Take the axis of an upright 3 mm shaft, at the flat base of a toy car, as datum, with y along the motor: this half case guides the shaft, below a gear hub that starts 6.2 mm up, and rests on a 7 mm thrust washer. It holds a motor (20 mm can, 15 mm over flats, 25 mm long, end bosses 6 and 10 mm across) with its axis at x 10.25, height 8.7 and front face at y 8.4, against 2.5 N of worm thrust. Screws of 2.3 × 8 mm at (-20.8, -8.8) and (22.7, 10) must enter the base by 4.6 mm, and a cover whose rim is 1.2 mm up, and whose corner from x 15.6 to 20.6 and y 6.5 to 15 is open up to 12.2, brings a 2.2 mm bore for the shaft's 2 mm top end, 12.3 to 13.7 mm up, 1.85 mm sockets at (-11.7, -2.7) and (-11.7, 4.9) and outward catches, 2.4 mm wide with top faces at 9.2, at (10, -6.8), (21.7, 20.2) and (-1.2, 15.5); 50,000 a year.

The case must keep motor and shaft at a fixed distance, so one ABS moulding holds both.

The 1.2 mm floor puts the motor's flat at the right height. Two saddles take its end bosses with 0.1 mm of play and stop just below the axis, so the motor drops in from above. The can bears on the front saddle and has 0.3 mm of end play at the rear one, and these two faces take the worm's thrust.

The shaft runs in a 3.2 mm bore through a boss 5.9 mm high. With 0.2 mm of play, that length alone would let it lean by 2°, so the cover's bore steadies its top end. The boss leaves 0.3 mm under the gear's hub.

Three springy loops, 1.1 mm thick, stand outside the cover's walls and snap over its catches with 0.15 mm to spare. Blades from below form their windows, so no slides are needed. Two pegs of 1.7 mm enter the cover's sockets.

The screws sit in ears with bosses 3.4 mm high, which leaves 4.6 mm of each screw for the base. Ribs tie the ears to the case.

The model, in CadQuery:

```python
"""Lower case."""

from math import atan2, degrees
import cadquery as cq

DRAFT = 1.0
JOURNAL_RUN_D = 3.2
LEAD_IN = 0.3
SCREW_CLEAR_D = 2.6
LATCH_PLAY = 0.15  # behind a catch that has clicked
PITCH = 5  # of the kit's hole plates
CHASSIS_TOP = 21.5
CHASSIS_W, ARM_W = 50, 15
ARM_X = (CHASSIS_W - ARM_W) / 2
LOBE_Y = -20
EAR_HOLES = ((-ARM_X - PITCH, LOBE_Y - PITCH / 2), (ARM_X + PITCH, LOBE_Y + 2.5 * PITCH))
MODULE = 0.5
WORM_PITCH_D = 5.5
WORM_WHEEL_TEETH = 30
WORM_OFFSET = (WORM_PITCH_D + MODULE * WORM_WHEEL_TEETH) / 2
MOTOR_D, MOTOR_FLATS, CAN_L, CAP_L = 20, 15, 20, 5
MOTOR_NOSE_D = 6
MOTOR_TAIL_D = 10
SHAFT_AT, CASE_TURN = (-1, -15.5), -5
FLOOR_T = 1.2
MOTOR_Y, MOTOR_Z = 8.4, FLOOR_T + MOTOR_FLATS / 2
NOSE_CREASE, NOSE_CORNER, NOSE_ROUND = (-0.4, -10), (15.4, -5.9), ((-6.5, -8.2), (-11.1, -2.5))
GEAR_HOUSE_BACK = ((15.4, 10.2), (-6, 10.2), (-11.1, 5.5))
MOTOR_HOUSE = ((-1.2, 7), (20.3, 7), (20.3, 13), (21.7, 13.6), (21.7, 26.5), (-1.2, 19.7))
CORNER_WALL_Z, CORNER_CRADLE, CORNER_CRADLE_Z = 8, (16, 20.3, 8, 12.8), 5.2
CLIP_GUARDS = (((20.8, 13.2), (22.7, 14.1), (22.7, 16.4), (20.8, 17.3)), ((20.8, 23.1), (22.7, 24), (22.7, 26.9), (20.8, 26.3)))
DOWELS, DOWEL_POST_D, DOWEL_D, DOWEL_L = ((-11.7, -2.7), (-11.7, 4.9)), 3.6, 1.7, 2.4
NOSE_ANGLE = degrees(atan2(NOSE_CORNER[1] - NOSE_CREASE[1], NOSE_CORNER[0] - NOSE_CREASE[0]))
FRONT_CLIP_AT, RECESS_W, RECESS_DEPTH = 10.9, 7.2, 0.5
SIDE_CLIPS = ((MOTOR_HOUSE[4][0], 20.2, -90), (MOTOR_HOUSE[0][0], 15.5, 90))
LOOP_W, LOOP_T, LOOP_GAP, LOOP_WINDOW_W, LOOP_Z = 6, 1.1, 0.1, 3, 11.3
CATCH_Z = 9.2
EAR_R, EAR_H, EAR_EDGE_R, EAR_BOSS_D, EAR_BOSS_H = 3.7, 2.6, 0.5, 5.4, 3.4
EAR_PAD_AT, EAR_PAD_D, EAR_PAD_H = (-13.4, -6.8), 3.4, 3.4
RIB_T, RIB_Z = 1.1, 6.2
EAR_RIBS = (((-18.6, -9.8), (-8.3, -7.5)), ((-20.2, -6.3), (-13.7, -3)), ((21.5, 7.1), (15.5, 5.7)))
EAR_WEBS = (((-18.6, -9.8), (-6, -7), (-9, -0.6), (-20.2, -6.3)), ((21.5, 7.1), (22, 14), (14, 14), (14, 5.4)))
SHAFT_BOSS_D, SHAFT_BOSS_Z = 5.8, 5.9
SADDLE_W, SADDLE_T, TAIL_SADDLE_W = 7.8, 1.3, 12.6
SADDLE_PLAY = 0.1
MOTOR_END_PLAY = 0.3


def place(x, y, z=0, turn=0):
    return cq.Location((x, y, z), (0, 0, 1), turn)


CASE = place(*SHAFT_AT, CHASSIS_TOP, CASE_TURN)
EARS = [(CASE.inverse * place(*hole)).toTuple()[0][:2] for hole in EAR_HOLES]
FRONT_CLIP = place(*NOSE_CREASE, turn=NOSE_ANGLE) * place(FRONT_CLIP_AT, 0, turn=180)  # a clip's y points out of the wall
CLIPS = [FRONT_CLIP * place(0, -RECESS_DEPTH), *[place(x, y, turn=turn) for x, y, turn in SIDE_CLIPS]]


def oblong(x0, x1, y0, y1, z0, z1, draft=DRAFT):
    """A block that has its full size at z0 and narrows by the draft toward z1."""
    return (
        cq.Workplane(origin=((x0 + x1) / 2, (y0 + y1) / 2, z0))
        .rect(x1 - x0, y1 - y0)
        .extrude(z1 - z0, taper=draft)
    )


def post(d, z0, z1, at=(0, 0)):
    """A round post that has its full size at z0 and narrows by the draft toward z1."""
    return cq.Workplane(origin=(*at, z0)).circle(d / 2).extrude(z1 - z0, taper=DRAFT)


def bore(d, z0, z1):
    """A through hole with a lead-in at both mouths."""
    r = d / 2
    return (
        cq.Workplane("XZ")
        .polyline([(0, z0), (r + LEAD_IN, z0), (r, z0 + LEAD_IN), (r, z1 - LEAD_IN), (r + LEAD_IN, z1), (0, z1)])
        .close()
        .revolve(360, (0, 0, 0), (0, 1, 0))
    )


def loop_window():
    return oblong(-LOOP_WINDOW_W / 2, LOOP_WINDOW_W / 2, 0, LOOP_GAP + LOOP_T + 1, 0, CATCH_Z + LATCH_PLAY)


def loop():
    """A springy arch that stands on the lower case, outside the upper one's wall."""
    front_view = (
        cq.Workplane("XZ")
        .polyline([(-LOOP_W, 0), (LOOP_W, 0), (LOOP_W, LOOP_Z - 3), (LOOP_W / 2 - 0.8, LOOP_Z), (0.8 - LOOP_W / 2, LOOP_Z), (-LOOP_W, LOOP_Z - 3)])
        .close()
        .extrude(3, both=True)
    )
    return (
        oblong(-LOOP_W / 2, LOOP_W / 2, LOOP_GAP, LOOP_GAP + LOOP_T, FLOOR_T, LOOP_Z, 0.6)
        .intersect(front_view)
        .union(oblong(-LOOP_W / 2, LOOP_W / 2, -1, LOOP_GAP + LOOP_T, 0, FLOOR_T, draft=0))
    )


def ear_rib(start, end):
    """Rises from the ear toward the cover's wall, and ends just short of it."""
    run = cq.Vector(*end) - cq.Vector(*start)
    side_view = (
        cq.Workplane("XZ")
        .polyline([(0, 0), (run.Length, 0), (run.Length, RIB_Z), (0, EAR_H)])
        .close()
        .extrude(RIB_T, both=True)
    )
    rib = oblong(0, run.Length, -RIB_T / 2, RIB_T / 2, 0, RIB_Z + 1).intersect(side_view)
    return rib.val().moved(place(*start, turn=degrees(atan2(run.y, run.x))))


tail_y = MOTOR_Y + CAN_L + CAP_L + MOTOR_END_PLAY

# floor
case = (
    cq.Workplane()
    .polyline([NOSE_CREASE, NOSE_CORNER, *GEAR_HOUSE_BACK, NOSE_ROUND[1]])
    .threePointArc(NOSE_ROUND[0], NOSE_CREASE)
    .close()
    .extrude(FLOOR_T)
)
recess = oblong(-RECESS_W / 2, RECESS_W / 2, -RECESS_DEPTH, 1, 0, FLOOR_T, draft=0)
case = case.cut(recess.val().moved(FRONT_CLIP))
for outline in (MOTOR_HOUSE, *CLIP_GUARDS, *EAR_WEBS):
    case = case.union(cq.Workplane().polyline(outline).close().extrude(FLOOR_T))
case = case.union(cq.Workplane().pushPoints(DOWELS).circle(DOWEL_POST_D / 2).extrude(FLOOR_T))
case = case.union(
    oblong(WORM_OFFSET - TAIL_SADDLE_W / 2, WORM_OFFSET + TAIL_SADDLE_W / 2, MOTOR_Y, tail_y + SADDLE_T, 0, FLOOR_T, draft=0)
)

# ears
for ear in EARS:
    case = case.union(post(2 * EAR_R, 0, EAR_H, ear).faces(">Z").edges().fillet(EAR_EDGE_R))
    case = case.union(post(EAR_BOSS_D, EAR_H, EAR_BOSS_H, ear))
case = case.union(post(EAR_PAD_D, FLOOR_T, EAR_PAD_H, EAR_PAD_AT))
for start, end in EAR_RIBS:
    case = case.union(ear_rib(start, end))

# the corner under the upper case's window
case = case.union(
    oblong(CORNER_CRADLE[0] - 0.1, CORNER_CRADLE[1] - 0.4, MOTOR_Y - SADDLE_T, MOTOR_Y, FLOOR_T, CORNER_WALL_Z)
)
motor_can = cq.Workplane("XZ", origin=(WORM_OFFSET, MOTOR_Y, MOTOR_Z)).circle((MOTOR_D + 0.1) / 2).extrude(-CAN_L)
case = case.union(oblong(*CORNER_CRADLE, FLOOR_T, CORNER_CRADLE_Z).cut(motor_can))

for clip in CLIPS:
    case = case.union(loop().val().moved(clip)).cut(loop_window().val().moved(clip))

for x, y in DOWELS:
    peg = cq.Workplane(origin=(x, y, FLOOR_T)).circle(DOWEL_D / 2).extrude(DOWEL_L).faces(">Z").edges().chamfer(LEAD_IN)
    case = case.union(peg)
case = case.union(post(SHAFT_BOSS_D, FLOOR_T, SHAFT_BOSS_Z))

# saddles for both bearing bosses of a size 130 motor, which keep the worm in mesh and take its thrust
for y, width, d in ((MOTOR_Y - SADDLE_T, SADDLE_W, MOTOR_NOSE_D), (tail_y, TAIL_SADDLE_W, MOTOR_TAIL_D)):
    saddle = oblong(WORM_OFFSET - width / 2, WORM_OFFSET + width / 2, y, y + SADDLE_T, FLOOR_T, MOTOR_Z - 0.2)
    boss = cq.Workplane("XZ", origin=(WORM_OFFSET, y, MOTOR_Z)).circle((d + SADDLE_PLAY) / 2).extrude(-SADDLE_T)
    case = case.union(saddle).cut(boss)

case = case.cut(bore(JOURNAL_RUN_D, 0, SHAFT_BOSS_Z))
for x, y in EARS:
    case = case.cut(bore(SCREW_CLEAR_D, 0, EAR_BOSS_H).translate((x, y, 0)))

result = case
```
